In a robot's wrist a pinion runs between two walls on a fixed axle. The mesh play with its neighbour is set at assembly, and this axle is what sets it.

- Inner wall: a 7 mm reamed hole, 4.5 mm deep. Outer wall: a 7 mm reamed hole in line with it, 6 mm deep. The walls stand 20.5 mm apart.
- The pinion turns on two needle bearings, 8 mm bore and 8 mm wide, with no inner rings, between two 1 mm thrust washers of 8.1 mm bore.
- The distance to the neighbouring gear must be adjustable by 0.1 mm either way from outside.
- A reducer's case lies on the outer wall and covers 1 mm of the outer hole's edge. An M3 set screw in that wall bears on the axle from the side.
- Peak load: 1,480 N and 985 N, side by side in one direction, 15.9 mm and 6 mm from the inner wall.
- Yearly need: 400.

To shift the pinion by turning the axle, its journal is set 0.1 mm off the line of its ends. A quarter turn either way from the middle moves the pinion 0.1 mm nearer to or further from its neighbour.

The journal is 8 mm across and 20.3 mm long. The needles roll straight on it, so the axle is turned from 16MnCr5, case-hardened and ground: first the ends, then the journal off centre. At peak load it bends with about 10.5 N m, some 210 MPa.

The ends are 7 mm, a slip fit in their holes, and the shoulders keep the axle between the walls, with 0.2 mm of play. Its outer end lies 0.2 mm below the wall's face, under the overlapping reducer case, and comes level with that face at most when the play is taken up. A 1.3 mm screwdriver slot runs right across this end, and the uncovered part of it stays within reach.

The part in FreeCAD (millimetres):

```python
"""Pinion axle. z runs outward along the journal's middle line; the inner wall stands from z = 27 to 31.5, the outer wall from 52 to 58."""

import FreeCAD as App
import Part
from FreeCAD import Vector

OVERCUT = 12  # a cut clears all stock this far above its face
CHEEK_GAP = (-32, 27)
GEARBOX_FACE = 52
GEARBOX_FLOOR = 31.5
GEAR_COVER_T = 6
AXLE_D = 8
AXLE_END_D = 7
AXLE_THROW = 0.1
AXLE_TOP = GEARBOX_FACE + GEAR_COVER_T - 0.2
AXLE_SLOT = 1.3
AXLE_STEPS = [(AXLE_END_D - 0.01, CHEEK_GAP[1], GEARBOX_FLOOR, -AXLE_THROW), (AXLE_D, GEARBOX_FLOOR, GEARBOX_FACE - 0.2, 0), (AXLE_END_D - 0.01, GEARBOX_FACE - 0.2, AXLE_TOP, -AXLE_THROW)]  # diameter, from, to, offset

steps = [Part.makeCylinder(d / 2, high - low, Vector(0, offset, low)) for d, low, high, offset in AXLE_STEPS]
axle = steps[0].multiFuse(steps[1:]).removeSplitter()
ends = [e for e in axle.Edges if min(abs(e.CenterOfMass.z - z) for z in (CHEEK_GAP[1], AXLE_TOP)) < 1e-4]
axle = axle.makeChamfer(0.3, ends)

# screwdriver slot
slot = Part.makeBox(10, AXLE_SLOT, 1.2 + OVERCUT, Vector(-5, -AXLE_SLOT / 2, AXLE_TOP - 1.2))

result = axle.cut(slot)
Part.show(result)
```
